We need the upright that holds the tops of both rear dampers, the upper suspension links and the rear support of the electronics deck on a 1/10-scale car. x is measured from the car's middle, z from the floor, y rearward from the rear axle.

- It bolts to the gearbox's front face at y = -7 with M3 screws at x ±12, z 108 and 116. Across x ±22 the gearbox also runs forward under the tower, with its top at z 102.5.
- Damper eyes, 5.4 mm wide, centre on x ±50, y -16, z 148. Each hangs on a 3 mm screw pin, 12 mm long, put in from the front. The dampers, up to 18.6 mm across, lean outward to their feet at x ±76, y -16, z 48.
- The links' ball joints, 8 mm wide, centre on x ±45.8, y -3, z 96.9. Their M3 screws come from behind.
- The deck support bolts on behind, at x ±20, z 145.
- Three motor leads need a passage 40 x 15 mm, centred on z 131.

A landing pushes 85 N up each damper. Yearly need: 20.

All the interfaces lie near one plane, so the tower is a flat plate, 6 mm thick, from y = -13 to -7. That gives the damper pins and link screws 6 mm of nylon to form their threads in.

The motor's leads settle the middle: a window 52 x 18 mm leaves two posts 7 mm wide and a bar across the top. The bar's ends reach out to the dampers and are 7.2 mm deep. Where an end joins the broader plate, 10.6 mm from the damper, 82 N of upward force bends it with 870 N mm. Over a section modulus of 6 x 7.2²/6 = 52 mm³ that is 17 MPa, plus some 9 MPa of twist, which PA12 bears.

I sinter it with its bores upright, so that they come out round. Screws to the gearbox and the deck support pass through 3.4 mm holes.

The part in CadQuery (millimetres):

```python
"""Rear tower."""

import math
import cadquery as cq

M3_CLEAR = 3.4
M3_PILOT = 2.5
CAMBER_LINK = 58
REAR_DAMPER_TOP = (50, 148)
REAR_TOWER_Y = (-13, -7)
REAR_CAMBER_BALL, REAR_CAMBER_SLOPE = (101, 79), 18
REAR_TOWER_SCREWS, REAR_MOUNT_SCREW = [(12, 108), (12, 116)], (20, 145)


def toward(start, length, angle):
    return start[0] + length * math.cos(math.radians(angle)), start[1] + length * math.sin(math.radians(angle))


REAR_CAMBER_ROOT = toward(REAR_CAMBER_BALL, CAMBER_LINK, 180 - REAR_CAMBER_SLOPE)


def both(*places):
    """The places, then their mirror images in reverse."""
    return [*places, *((-p[0], *p[1:]) for p in reversed(places))]


x, z = REAR_CAMBER_ROOT
thickness = REAR_TOWER_Y[1] - REAR_TOWER_Y[0]
plane = cq.Workplane("XZ", origin=(0, REAR_TOWER_Y[0], 0))

tower = (
    plane.polyline(both((24, 103), (32, z - 4), (x + 4, z - 4), (x + 4, z + 4), (33, 112), (33, 138), (41, 146), (41, 150)))
    .close()
    .extrude(-thickness)
)
tower = tower.edges("|Y").filter(lambda e: e.Center().z < 102).fillet(3)
tower = tower.edges("|Y").filter(lambda e: abs(e.Center().z - 112) < 0.1).fillet(8)
tower = tower.edges("|Y").filter(lambda e: abs(e.Center().z - 138) < 0.1).fillet(4)

damper_bar = plane.pushPoints([(0, REAR_DAMPER_TOP[1])]).slot2D(2 * (REAR_DAMPER_TOP[0] + 3.6), 2 * 3.6).extrude(-thickness)
# the motor's leads pass here
window = plane.pushPoints([(0, 131)]).rect(52, 18).extrude(-thickness).edges("|Y").fillet(5)

result = (
    tower.union(damper_bar)
    .cut(window)
    .pushPoints(both(*REAR_TOWER_SCREWS, REAR_MOUNT_SCREW))
    .hole(M3_CLEAR)
    .pushPoints(both(REAR_CAMBER_ROOT, REAR_DAMPER_TOP))
    .hole(M3_PILOT)
)
```
